This is the back half of an outdoor wall charger for cars. It carries the 230 V switchgear. Datum: body centre on the wall; x right, y up, z outward (mm).

- Front cover: 239.3 × 351.3, inside a trim of outline 245 × 357, landing at z 74 on (±80,±156.5) and (±106.5,0), 4.2 mm screws. Its tongue, 3.1 to 5.7 inside the trim's outline, ends at z 65.7 and presses a 3.5 mm silicone cord to 2.7.
- Hanging bracket: screws at (±60,149.5,8); the hanger needs that depth above y 92 to hook on.
- Wall screws: 4.8 mm, (±90,−140), with 14 mm sealing washers under their heads.
- Rails: backs at y 86, z 28.5 and y −68, z 12; screws at x ±92.
- Breaker's right side: x −12.2, y 86.
- Sensors, z 28.5: (6,±21.5), (42,29.5), (42,−13.5).
- Tie saddles: (99,−111,15), (99,24,28.5), (99,122,28.5), (−84,10,28.5), (−92,120,28.5), (20,−132,15).
- Underside: M25 gland x −26, M16 grommet x 20, z 36. The data cable passes behind the lower rail.

Load: 290 N down, 51 N·m off the wall; or 250 N outward at the socket, y −65. Sun, IP54. 20,000 yearly.

Some two dozen fixings at different depths, in a shell that must insulate and keep out rain, suit one injection moulding. The material is PC V0, in a grade rated f1 for outdoor use under UL 746C. It resists flame and needs no earth. Plain PC-ABS V0 would do as much, but ultraviolet light makes it brittle, and the tub's sides are exposed. PC can crack where oil reaches it under stress, so the screws go in free of oil. Walls are 3 mm with 1.5° of draft.

The groove's floor at z 63 leaves the cord its 2.7 mm. At 4.2 mm wide it offers 11.3 mm² to a cord of 9.6 mm², so the silicone can bulge.

The cover's pillars are hollowed from outside, which avoids thick lumps. Their screw holes end blind, as do the bracket's, so neither lets water in.

Above y 70 the back steps forward 8 mm for the hanger. The cable entries sit in a flat bay, because a gland washer cannot seal on the bowed underside. Two ribs 8.4 mm apart keep the data cable from the mains wires, and another rib places the breaker.

The model, in build123d:

```python
"""Tub, moulded in PC V0 rated f1 for outdoor use under UL 746C."""

from collections import namedtuple
from math import radians, tan
from build123d import *

WIDTH = 245
HEIGHT = 357
CORNER, CORNER_R = (115, 165), 16  # where the outline's four arcs meet
SIDE_R, END_R = ((half ** 2 / bow + bow) / 2 for half, bow in ((CORNER[1], WIDTH / 2 - CORNER[0]), (CORNER[0], HEIGHT / 2 - CORNER[1])))
WALL = 3
SKIN = 2.5
DRAFT, TUB_DRAFT, FINE_DRAFT, PLAY = 1, 1.5, 0.6, 0.3
SEAM, SHELF = 68, 63  # tub's rim, floor of its groove
GROOVE = (2.4, 6.6)
PILLARS = [(80, 156.5, 90), (-80, 156.5, 90), (106.5, 0, 0), (-106.5, 0, 180), (80, -156.5, -90), (-80, -156.5, -90)]  # x, y, way out
PILLAR_TOP = 74
BAY_Y, BAY_W, ENTRY_Z, GLAND_X, DATA_X = -168, 128, 36, -26, 20  # flat for the cable entries; a spanner on the gland's nut clears the rim
GLAND_D = 25
DATA_D = 16
FIX_X, FIX_Y, FIX_PAD = 90, 140, 4  # wall fixings at 180 x 280
DUCT_W, DUCT_YS, DUCT_H, DATUM_Y = 10, (-112, 60), 7.5, 118  # ribs that part a data cable from the mains; the rib that places the breaker
STEP_Y, STEP_Z = 70, 8  # the back steps forward over the hanger and its bracket
CLEAT_T = 1.5
CLEAT_FLAT = 20
CLEAT_ANGLE = 30
CLEAT_EYE_Y = 16
BRACKET_X = 60
HANGER_Y = FIX_Y - CLEAT_EYE_Y
BRACKET_Y = HANGER_Y + CLEAT_FLAT / 2 + 4 * CLEAT_T * tan(radians(CLEAT_ANGLE / 2)) + STEP_Z / tan(radians(CLEAT_ANGLE))
Screw = namedtuple("Screw", "d head high pilot clear boss")
ST42 = Screw(4.2, 8, 3.5, 3.4, 4.6, 8.5)
ST48 = Screw(4.8, 9.1, 4, 3.8, 5.4, 10)
PILOT_DEPTH, LONG_PILOT = 9.5, 12
WINDOW_AT = (-48, 71.5)
MODULE = 18
SLOT_Y = 14.5
RAIL_TROUGH = 27
RAIL_H = 7.5
RAIL_SCREW_X = 92
UPPER, LOWER = (WINDOW_AT[1] + SLOT_Y, 28.5), (-68, 12)  # y and z of the rails' backs
Unit = namedtuple("Unit", "w h shoulder nose depth")
BREAKER = Unit(35.6, 85, 44, 45, 68)
BREAKER_X = WINDOW_AT[0] + MODULE
LEAK_AT = (6, 0)
CT_AT = (42, 8)
SENSOR_EARS = (-21.5, 21.5)
SWING_X = 99
SWING_YS = (-111, 24, 122)
SADDLES = [*((SWING_X, y, z) for y, z in zip(SWING_YS, (15, UPPER[1], UPPER[1]))), (-84, 10, UPPER[1]), (-92, 120, UPPER[1]), (DATA_X, -132, 15)]
RAIL_SCREWS = [(x, y, z) for y, z in (UPPER, LOWER) for x in (-RAIL_SCREW_X, RAIL_SCREW_X)]
FITTING_SCREWS = [(x, y + e, UPPER[1]) for x, y in (LEAK_AT, CT_AT) for e in SENSOR_EARS] + SADDLES
ENTRY = Pos(0, BAY_Y) * Rot(90 + TUB_DRAFT, 0, 0) * Pos(0, ENTRY_Z)
CUT, KEEP = Mode.SUBTRACT, Mode.INTERSECT
ON_BASE = (Align.CENTER, Align.CENTER, Align.MIN)
level = Plane.XY.offset


def peg(d, z0, z1, draft=0, mode=Mode.ADD):
    """A round boss or hole, d across at z0, that widens by its draft toward z1."""
    radii = (d / 2, d / 2 + abs(z1 - z0) * tan(radians(draft)))
    with Locations((0, 0, min(z0, z1))):
        if draft:
            Cone(*(radii if z1 > z0 else radii[::-1]), abs(z1 - z0), align=ON_BASE, mode=mode)
        else:
            Cylinder(d / 2, abs(z1 - z0), align=ON_BASE, mode=mode)


def rounded(size, z=0, y=0, x=0, grow=0):
    """A rectangle (width, height, corner radius), grown all round."""
    with BuildSketch(level(z)) as sketch, Locations((x, y)):
        RectangleRounded(size[0] + 2 * grow, size[1] + 2 * grow, size[2] + grow)
    return sketch.sketch


def outline(inset):
    """The box's outline: four arcs with round corners."""
    with BuildSketch() as sketch:
        Rectangle(2 * WIDTH, 2 * HEIGHT)
        for s in (1, -1):
            for centre, r in (((s * (SIDE_R - WIDTH / 2), 0), SIDE_R), ((0, s * (END_R - HEIGHT / 2)), END_R)):
                with Locations(Location(centre, 45)):
                    Circle(r - inset, mode=KEEP)
        fillet(sketch.vertices(), CORNER_R - inset)
    return sketch.sketch


def hull(inset, z0, z1, draft=DRAFT):
    """The outline at z0, drawn out to z1; it narrows on the way."""
    with BuildPart() as body:
        loft([Pos(0, 0, z0) * outline(inset), Pos(0, 0, z1) * outline(inset + abs(z1 - z0) * tan(radians(draft)))], ruled=True)
    return body.part


def tub_body(wall):
    """The tub as a solid, or the room inside a wall of that thickness."""
    with BuildPart() as body:
        add(hull(GROOVE[1] + wall, SEAM, wall, TUB_DRAFT))
        fillet(body.edges().group_by(Axis.Z)[0], 1.5 * WALL - wall)
        with BuildSketch():  # flutes under the cover's screws, and the bay for the cables
            with Locations(*[Location((x, y), way) for x, y, way in PILLARS]), Locations((15, 0)):
                SlotCenterToCenter(30, 8.5 + 2 * wall)
            add(rounded((BAY_W, 40, 5), y=BAY_Y - 20, grow=wall))
        extrude(amount=SHELF - WALL + wall, taper=TUB_DRAFT, mode=CUT)
        with BuildSketch(Plane.YZ), Locations((STEP_Y - wall / 2, wall)):
            Polygon((-6, 0), (HEIGHT, 0), (HEIGHT, STEP_Z), (0, STEP_Z), align=None)
        extrude(amount=WIDTH, both=True, mode=CUT)
    return body.part


with BuildPart() as tub:
    add(tub_body(0))
    add(hull(0, SEAM, SHELF - WALL, TUB_DRAFT))
    add(tub_body(WALL), mode=CUT)
    with BuildPart(mode=CUT):  # gasket groove
        add(hull(GROOVE[0], SEAM, SHELF))
        add(hull(GROOVE[1] + 0.1, SHELF, SEAM), mode=CUT)
    with Locations(*[p[:2] for p in PILLARS]):
        peg(ST42.boss, PILLAR_TOP, SHELF, DRAFT)
        peg(ST42.pilot + 0.1, PILLAR_TOP, SHELF, -FINE_DRAFT, CUT)
    for x, y, top in RAIL_SCREWS + FITTING_SCREWS:  # stand-offs, cored from behind
        back, on_rail = STEP_Z if y > STEP_Y else 0, (x, y, top) in RAIL_SCREWS
        floor = top - (PILOT_DEPTH if on_rail else LONG_PILOT)
        if on_rail:  # a rib across the back of the rail's trough keeps it from rocking
            extrude(rounded((2.2, RAIL_TROUGH - 3, 0.8), back + WALL, y, x), top - back - WALL, taper=FINE_DRAFT)
        with Locations((x, y)):
            peg(ST42.boss + 0.5, top, back + WALL, DRAFT)
            peg(ST42.pilot + 0.1, top, floor, -FINE_DRAFT, CUT)
            if floor - SKIN > back:
                peg(4, floor - SKIN, back, DRAFT, CUT)
    with Locations((-BRACKET_X, BRACKET_Y, STEP_Z), (BRACKET_X, BRACKET_Y, STEP_Z)):  # blind bosses for the bracket
        peg(ST42.boss, 15, WALL, DRAFT)
        peg(ST42.pilot + 0.1, 0, 12.5, -FINE_DRAFT, CUT)
    with Locations((-FIX_X, -FIX_Y), (FIX_X, -FIX_Y)):
        peg(22, FIX_PAD, WALL, 60)
        peg(ST48.clear, 0, FIX_PAD, mode=CUT)
    for x in (DATA_X - DUCT_W / 2, DATA_X + DUCT_W / 2):  # duct that leads a data cable behind the lower rail
        extrude(rounded((1.6, DUCT_YS[1] - DUCT_YS[0], 0.5), WALL, sum(DUCT_YS) / 2, x), DUCT_H, taper=DRAFT)
    rail_face = UPPER[1] + RAIL_H  # pushed against this rib, the breaker is in line with its window
    extrude(rounded((1.5, 14, 0.5), rail_face, DATUM_Y, BREAKER_X + BREAKER.w / 2 + 0.85), STEP_Z + WALL - rail_face, taper=-FINE_DRAFT)
    for x, d in ((GLAND_X, GLAND_D), (DATA_X, DATA_D)):  # gland holes M25 and M16
        with Locations(Pos((ENTRY * Pos(x, 0, -WALL / 2)).position) * Rot(90, 0, 0)):
            peg(d + PLAY, -WALL, WALL, mode=CUT)

result = tub.part
```
